Covers the roller brush of a panel cleaning robot so that dust goes forward and not over the machine. Sizes in mm from the roller's axis and the centre plane, with the back vertical.

- Roller: radius 80, 800 long, 300 rpm.
- Beam: rear face 102.8 behind the axis, from 25 below to 15 above. Hole pairs at 17.3 below and 6.7 above, at x -137, 0, 137 and 394. Arms clamp on from behind.
- End plates: x 425 to 433 each side. Their top edges slope 16.6 degrees down to the front, 96.6 from the axis, with M4 threads 20.5 ahead of and 28.5 behind the perpendicular. Their front edges run down from 32.4 ahead of it, nearly square to the top edges. Their tails reach behind the beam, up to 15 above the axis.
- The right end plate shifts up to 0.8, forward and down along a belt, to tension it.
- That belt's case and the plate that closes it, radius 25, run at x -389 to -425 from the roller to a shaft 101.8 behind and 76.7 above. The plate, x -389 to -399, also reaches down behind the beam.
- Outdoors; 200 a year.

The hood is a long shell with one section, so I bend it from a single laser-cut blank of 2 mm 5052. Three bends make a back, a slope, a top and a 12 mm front lip that stiffens the free edge. The flat panels follow the roller at a distance, and the closest, the slope, leaves about 11 mm to the bristles.

The back lies on the beam and is clamped between it and the arms, so eight 5.5 mm holes are all it needs there. At 870 mm long the hood reaches 2 mm past each end plate.

The four holes over the end plates are 5.5 mm for M4 screws. That leaves 0.75 mm each way, just what the right plate's 0.8 mm along the belt comes to on the sloping top. But a full lip would lie against that plate's front edge, which would run about 0.8 mm into it, and the belt couldn't be tensioned without bending the lip. So the lip and its bend are cut away from x -424 to the right end, 5 mm back from the front corner.

The belt has to pass from inside the hood to a shaft outside it. I cut away the rear right corner, 47 mm wide, but the belt's case fills only part of the gap. The cut starts 52 mm down the slope from the top's rear corner, which leaves 2 mm to the case; from 44 mm, about 10 mm would stay open above it. Between the case and the beam there is still a window 31 mm high and 26 mm wide. The hood can't close it, because the case and its closing plate cut it off from the rest of the sheet. I ask the case's designer for a skirt 25 mm wide that hangs 36 mm down from the case, behind the beam, and laps it by 5 mm. Without the skirt, dust gets out to the rear there. A small notch at the left lets that end plate's tail through.

CAD program (build123d, mm):

```python
"""Hood, drawn from the machine's origin: the roller's axis lies at y = -509.8, z = 159.3. The front is -y, the right side -x, and x = 0 is the centre plane."""

import math
from functools import cache
from build123d import *

RIGHT, LEFT = SIDES = (-1, 1)
DOWN = (Align.CENTER, Align.CENTER, Align.MAX)
CLEAR = {3: 3.4, 4: 4.5, 5: 5.5, 6: 6.6, 8: 9}  # clearance holes by thread
THIN = 2
ARM, ARM_X = 10, 132
HEAD_X, END_PLATE, HOOD_X = 425, 8, 435
HOOD_LINE = [(-541, 159), (-571, 244), (-497, 266), (-405, 196), (-405, 134)]  # outside; the lip ends short of the first point
HOOD_LIP, HOOD_SCREWS, HOOD_CUT, LIP_CUT = 12, (14, 63), 52, 5
HOOD_BACK, HOOD_BOTTOM = HOOD_LINE[-1]
BEAM_HEIGHT = 40
BEAM_Z = HOOD_BOTTOM + BEAM_HEIGHT / 2
BEAM_ROWS = (BEAM_Z - 12, BEAM_Z + 12)
EAR_X = 389
BEAM_STATIONS = (-ARM_X - ARM / 2, 0, ARM_X + ARM / 2, EAR_X + ARM / 2)


def polar(centre, radius, angle):
    return (centre[0] + radius * math.cos(math.radians(angle)), centre[1] + radius * math.sin(math.radians(angle)))


def heading(a, b):
    return math.degrees(math.atan2(b[1] - a[1], b[0] - a[0]))


def shifted(line, left):
    """A line of straights, moved to its left."""
    ways = [heading(a, b) for a, b in zip(line, line[1:])]
    turns = [(after - before + 180) % 360 - 180 for before, after in zip([ways[0], *ways], [*ways, ways[-1]])]
    return [polar(p, left / math.cos(math.radians(turn / 2)), way + turn / 2 + 90) for p, way, turn in zip(line, [ways[0], *ways], turns)]


def rounded(corners):
    """A face through corners (x, y) or (x, y, radius)."""
    with BuildSketch() as face:
        Polygon(*[c[:2] for c in corners], align=None)
        for c in corners:
            if len(c) > 2 and c[2]:
                fillet(face.vertices().sort_by_distance((c[0], c[1], 0))[0], c[2])
    return face.sketch


def bent(line, thickness):
    """The section of a sheet that is bent along a middle line, with an inside radius of one thickness."""
    turns = [0, *[(heading(b, c) - heading(a, b) + 180) % 360 - 180 for a, b, c in zip(line, line[1:], line[2:])], 0]
    face = lambda hand: [(*p, turn and thickness * (1 if turn * hand > 0 else 2)) for p, turn in zip(shifted(line, hand * thickness / 2), turns)]
    return rounded(face(-1) + face(1)[::-1])


def facing(at, way, x_dir=None):
    """A place whose z points along way."""
    return Plane(origin=at, z_dir=way, x_dir=x_dir or ((0, 1, 0) if way[0] else (1, 0, 0))).location


def drill(places, diameter, depth):
    """Holes that go down from each place."""
    with Locations(*places):
        Cylinder(diameter / 2, depth, align=DOWN, mode=Mode.SUBTRACT)


HOOD_SLOPE = heading(*HOOD_LINE[1:3])
HOOD_HOLES = [polar(HOOD_LINE[1], far, HOOD_SLOPE) for far in HOOD_SCREWS]
HOOD_NORMAL = polar((0, 0), 1, HOOD_SLOPE + 90)
HOOD_BEND = shifted([polar(HOOD_LINE[1], HOOD_LIP, heading(HOOD_LINE[1], HOOD_LINE[0])), *HOOD_LINE[1:]], -THIN / 2)
HOOD_SCREW_PLACES = [facing((side * (HEAD_X + END_PLATE / 2), y, z), (0, *HOOD_NORMAL)) for side in SIDES for y, z in HOOD_HOLES]
TAIL_TOP = HOOD_BOTTOM + BEAM_HEIGHT


@cache
def make_hood():
    slant = heading(*HOOD_LINE[2:4])
    with BuildPart() as hood:
        extrude(Plane.YZ * bent(HOOD_BEND, THIN), HOOD_X, both=True)
        drill(HOOD_SCREW_PLACES, CLEAR[4] + 1, THIN)  # wide, to follow the end plate
        drill([facing((x, HOOD_BACK, z), (0, 1, 0)) for x in BEAM_STATIONS for z in BEAM_ROWS], CLEAR[5], THIN)
        with BuildSketch(Plane.YZ.offset(1 - EAR_X)):  # way for the belt case
            with Locations(Location(polar(HOOD_LINE[2], HOOD_CUT, slant), slant)):
                Rectangle(150, 150, align=(Align.MIN, Align.CENTER))
        extrude(amount=-60, mode=Mode.SUBTRACT)
        with BuildSketch(Plane.YZ.offset(1 - HEAD_X)):  # way for the right end plate, which moves forward to tension the belt
            with Locations(Location(polar(HOOD_LINE[1], LIP_CUT, HOOD_SLOPE), HOOD_SLOPE)):
                Rectangle(30, 30, align=(Align.MAX, Align.CENTER))
        extrude(amount=-20, mode=Mode.SUBTRACT)
        with Locations((HEAD_X - 0.5, HOOD_BACK, TAIL_TOP + 2)):  # way for the end plate's tail
            Box(20, 10, 60, align=(Align.MIN, Align.CENTER, Align.MAX), mode=Mode.SUBTRACT)
    return hood.part


result = make_hood()
```
